Stirring arm of a grease pump, turning clockwise (from above) at 24 rpm. It must press stiff grease down and carry a wall wiper and a level flap. Origin: shaft axis, on the arm's underside; x points to the wiper, y to its left from above.
- Hub: 18 spigot with a 20 shoulder, welded.
- Wiper: its pocket, 3.2 radially × 8.3 × 20.5 high, opens downward at x 68.5, z 6; a 3 mm pin crosses it at z 20.
- Flap: turns on a pin with a 4.9 tail at x −37.5, standing at z 3. A 4 mm peg, 13 from the pin, starts towards the shaft and swings 50° counter-clockwise; this part stops it both ways.
- The flap's magnet cup, 10 across, hangs to z 0 and folds in to x −23, y −20. Keep steel away.
- The flap's spring needs an anchor 10.4 from the pin, 113° clockwise of the peg's start.
- Fixed posts end 2 below. 4,000 a year.

Flat steel, laser cut and bent twice, gives every feature from one blank with no tool to pay for. I use 3 mm S355, bent at a radius of one thickness.

Clockwise rotation makes the −y side lead. There a blade 32 mm wide is bent up 30°, so the grease it meets is driven down. At the end of the arm an 8 mm tang is bent upright and stands 20 mm into the wiper's pocket, with a hole for the pin.

The flap's end is a rounded plate 32 mm wide. An arc slot 4.9 wide lets the peg swing 50° and stops it at both ends, so no separate stops are needed. A 3 mm hole anchors the spring. A round bay of 11 mm radius is cut where the magnet folds in: without it the cup would strike the plate's edge, and steel beside the magnet would pull on it. The part is zinc plated after welding.

CAD program (build123d, mm):

```python
"""Paddle."""

from math import acos, degrees
from build123d import *

PADDLE_T = 3
PADDLE_W = 32
BEND_R = 3
BLADE_FROM, BLADE_TO, BLADE_Y, BLADE_L, BLADE_ANGLE = 22, 54, -8, 13, 30
TANG_X = 64
TANG_W = 8
TANG_L = 20
PIN_D = 3
PIN_Z = 14
HUB_D = 18
PIVOT_X = -37.5
PIVOT_TAIL_D = 4.9
FLAP_SWING = 50
PEG_R = 13
PEG_D = 4
MAGNET_AT = (-6, -24)
COIL_R = 6
COIL_WIRE = 0.6
COIL_LEGS = (8, 12)
COIL_BEND = 1.2
COIL_ANGLE = -degrees(acos((COIL_R + (COIL_WIRE + PEG_D) / 2) / PEG_R))
WIPER = Pos(TANG_X + BEND_R + PADDLE_T / 2, 0, PADDLE_T + BEND_R)
WIPER_PIN = Pos(Z=PIN_Z) * Rot(Y=90)
CUT = Mode.SUBTRACT


def paddle_plate():
    """The level part of the paddle, with the flap's stop slot, the hole for its spring, and a bay that keeps the steel off its magnet."""
    with BuildSketch() as plate:
        with Locations((PIVOT_X / 2, 0)):
            SlotCenterToCenter(-PIVOT_X, PADDLE_W)
        Polygon((0, -TANG_W / 2), (BLADE_FROM, -TANG_W / 2), (BLADE_FROM, BLADE_Y), (BLADE_TO, BLADE_Y), (BLADE_TO, -TANG_W / 2),
                (TANG_X, -TANG_W / 2), (TANG_X, TANG_W / 2), (TANG_X - 4, TANG_W / 2), (0, PADDLE_W / 2 - 1), align=None)
        Circle(HUB_D / 2 + 0.1, mode=CUT)
        with Locations((PIVOT_X, 0)):
            Circle(PIVOT_TAIL_D / 2 + 0.15, mode=CUT)
            SlotArc(Edge.make_circle(PEG_R, start_angle=2, end_angle=FLAP_SWING - 2), PEG_D + 0.9, mode=CUT)
            with Locations(Rot(Z=FLAP_SWING) * Pos(*MAGNET_AT)):
                Circle(11, mode=CUT)
            with Locations(Rot(Z=COIL_ANGLE) * Pos(COIL_R + COIL_WIRE / 2 - 1.5, -COIL_LEGS[0] - COIL_BEND)):
                Circle(1.5, mode=CUT)
    return plate.sketch


with BuildPart() as paddle:
    extrude(paddle_plate(), PADDLE_T)
    # The wiper's tang, and the blade whose raised leading edge presses grease down
    for root, width, angle, length in ((Plane((TANG_X, 0, 0), (0, 1, 0), (1, 0, 0)), TANG_W, 90, TANG_L),
                                       (Plane(((BLADE_FROM + BLADE_TO) / 2, BLADE_Y, 0), (1, 0, 0), (0, -1, 0)), BLADE_TO - BLADE_FROM, BLADE_ANGLE, BLADE_L)):
        hinge = Axis(root.origin + (0, 0, PADDLE_T + BEND_R), -root.x_dir)
        with BuildSketch(root) as section:
            Rectangle(width, PADDLE_T, align=(Align.CENTER, Align.MIN))
        revolve(axis=hinge, revolution_arc=angle)
        extrude(section.sketch.rotate(hinge, angle), length)
    with Locations(WIPER * WIPER_PIN):
        Hole(PIN_D / 2, PADDLE_T)

result = paddle.part
```
